On a single-knob crank for a fishing reel, the knob side is heavy and would drop when let go. This part sits at the other end of the crank arm and offsets it.

Requirements, measured from the arm's front face at the part's own axis, 55 mm from the drive axis:

- Mass of 60 to 75 g, centred on that axis.
- Located by a 7 mm H7 hole through the 3.04 mm arm, whose front edge is chamfered 0.3 mm.
- Held by one M5 × 8 button screw from behind, tightened to 3 N m; the screw must clamp the arm.
- Carries a self-adhesive round badge, 21 mm across and 2 mm thick, on its outer face. The badge's edge should be protected from peeling.
- No more than 20 mm tall with the badge, because knuckles pass over it.
- No edges that catch skin or line.
- Lives in salt spray and is rinsed after use.

The handle sells 600 a year, with one of these in each.

Mass in a small space calls for a dense metal that needs no coating in salt water. Stainless 316 gives 67 g in a cylinder 27 mm across and 16 mm tall. 

A round part turns from bar in two set-ups. The first makes the outer face, with a 21.5 mm recess, 0.8 mm deep. The recess gives the badge 0.25 mm of play all round and shelters its glued edge. With the badge in, the height is 17.2 mm.

The second set-up makes the seat, the spigot and the thread. The 6.98 mm spigot slips into the reamed hole and stops 0.34 mm short of the arm's back, so the screw pulls the seat tight. The M5 thread is blind, with 2.8 mm left beyond the screw for the tap's lead.

Chamfers of 2.5 mm in front and 2 mm behind take off the corners. The front one leaves a lip only 0.25 mm wide round the recess, which must be blunted in polishing.

The part in CadQuery (millimetres):

```python
"""Counterweight."""

from math import radians, tan
import cadquery as cq

END_HOLE_D = 7
REAR_SCREW = dict(d=5, length=8, head_d=9.5, head_h=2.75, key=3)  # ISO 7380, tightened to 3 N m
DRILL_POINT = 118
EDGE = 0.2
SLIP = 0.02  # off the spigot's diameter, so that it slips into the hole
SPIGOT_D, SPIGOT_L = END_HOLE_D - SLIP, 2.7  # ends inside the arm, so that the rear screw clamps
REAR_TAP = dict(d=REAR_SCREW["d"], pitch=0.8, thread=10.5, drill=4.2, depth=12)  # the tap's lead lies past the screw
WEIGHT_D, WEIGHT_H, WEIGHT_CHAMFER = 27, 16, 2.5
WEIGHT_BACK_CHAMFER = 2
RECESS_D = 21.5
RECESS_DEPTH = 0.8


def point_length(d):
    return d / 2 / tan(radians(DRILL_POINT / 2))


def tapped_hole(d, pitch, thread, drill, depth):
    """A blind thread that goes down from z = 0, with the drilled hole and its point below it."""
    return (
        cq.Workplane("XZ")
        .polyline([(0, 0), (0, -depth - point_length(drill)), (drill / 2, -depth), (drill / 2, -thread), (d / 2, -thread), (d / 2, 0)])
        .close()
        .revolve(360, (0, 0, 0), (0, 1, 0))
    )


spigot = cq.Workplane("XY").circle(SPIGOT_D / 2).extrude(-SPIGOT_L)

weight = (
    cq.Workplane("XY")
    .circle(WEIGHT_D / 2)
    .extrude(WEIGHT_H)
    .faces("<Z").edges().chamfer(WEIGHT_BACK_CHAMFER)
    .faces(">Z").edges().chamfer(WEIGHT_CHAMFER)
    .union(spigot)
    .faces("<Z").edges().chamfer(EDGE)
)

# The inside corner of the shoulder
weight = weight.faces("|Z").faces(">Z[1]").edges(cq.selectors.RadiusNthSelector(0)).fillet(EDGE)

weight = (
    weight
    .cut(cq.Workplane("XY", origin=(0, 0, WEIGHT_H)).circle(RECESS_D / 2).extrude(-RECESS_DEPTH))
    .cut(tapped_hole(**REAR_TAP).rotate((0, 0, 0), (1, 0, 0), 180).translate((0, 0, -SPIGOT_L)))
)

result = weight
```
